A powered wrist slides into a prosthetic forearm as a cartridge and must come out again for service. Between it and the nylon forearm we need a permanent sleeve.

All distances are behind the sleeve's front face, on the wrist's axis. The forearm offers a bore of 45.2 mm, 51 mm deep; a removable lid closes about 105° of it, on the side of the cartridge's screws. The cartridge is 41.44 mm across down to 51 mm, with a 42.3 mm collar between 7.5 and 9 mm. It has two M3 threads in its side, in one line, at 19.5 and 41.5 mm, each with a 90° countersink 4.2 mm wide. They take countersunk screws, and nothing may stand proud of the sleeve.

The hand can pull forward with 900 N and twist with 3 N m. Indoor use with sweat. We build 50 arms a year.

The sleeve must bond to nylon, guide the cartridge and pass 900 N through two screws. I turn it from 6061-T6 and anodise it against sweat.

The outside is 45 mm, which leaves 0.1 mm a side for glue. Without the lid's 105°, the bond covers 0.71 x π x 45 x 51 = 5,100 mm², so 900 N is only 0.18 MPa. The bore is 41.5 mm, 0.06 mm over the cartridge, so it slides without rattling. The mouth opens to 42.5 mm for the first 9 mm, and its shoulder stops the collar. A 0.3 mm chamfer leads the cartridge in.

The wall is 1.75 mm, less than the height of an M3 countersunk head. The 90 degree countersinks therefore run right through it, and the cone goes on into the cartridge. They are cut wide enough to sink the heads 0.25 mm.

The part in CadQuery (millimetres):

```python
"""Lamination ring."""

import cadquery as cq

RING_D, RING_LENGTH, RING_BORE, RING_MOUTH, RING_MOUTH_DEPTH = 45, 51, 41.5, 42.5, 9  # the trade's 45 mm lamination ring
HOUSING_SCREWS = (-19.5, -41.5)
HOUSING_SCREW_SUNK = 0.25


def turned(profile):
    """A solid of revolution about Z through (radius, z)."""
    return cq.Workplane("XZ").polyline(profile).close().revolve(360, (0, 0, 0), (0, 1, 0))


RING_INSIDE = [(RING_MOUTH / 2 + 0.3, 0), (RING_MOUTH / 2, -0.3), (RING_MOUTH / 2, -RING_MOUTH_DEPTH), (RING_BORE / 2, -RING_MOUTH_DEPTH), (RING_BORE / 2, -RING_LENGTH)]
SUNK_HEAD_D = 6.72


def belly_side(radius):
    """The plane where the rotator's screws meet a round of this radius; x points up, z outward."""
    return cq.Workplane(cq.Plane(origin=(-radius, 0, 0), xDir=(0, 0, 1), normal=(-1, 0, 0)))


ring = (
    turned([(RING_D / 2, -RING_LENGTH), (RING_D / 2, 0), *RING_INSIDE])
    .copyWorkplane(belly_side(RING_D / 2))
    .pushPoints([(z, 0) for z in HOUSING_SCREWS])
    .cskHole(3.2, SUNK_HEAD_D + 2 * HOUSING_SCREW_SUNK, 90, depth=4)
)

result = ring
```
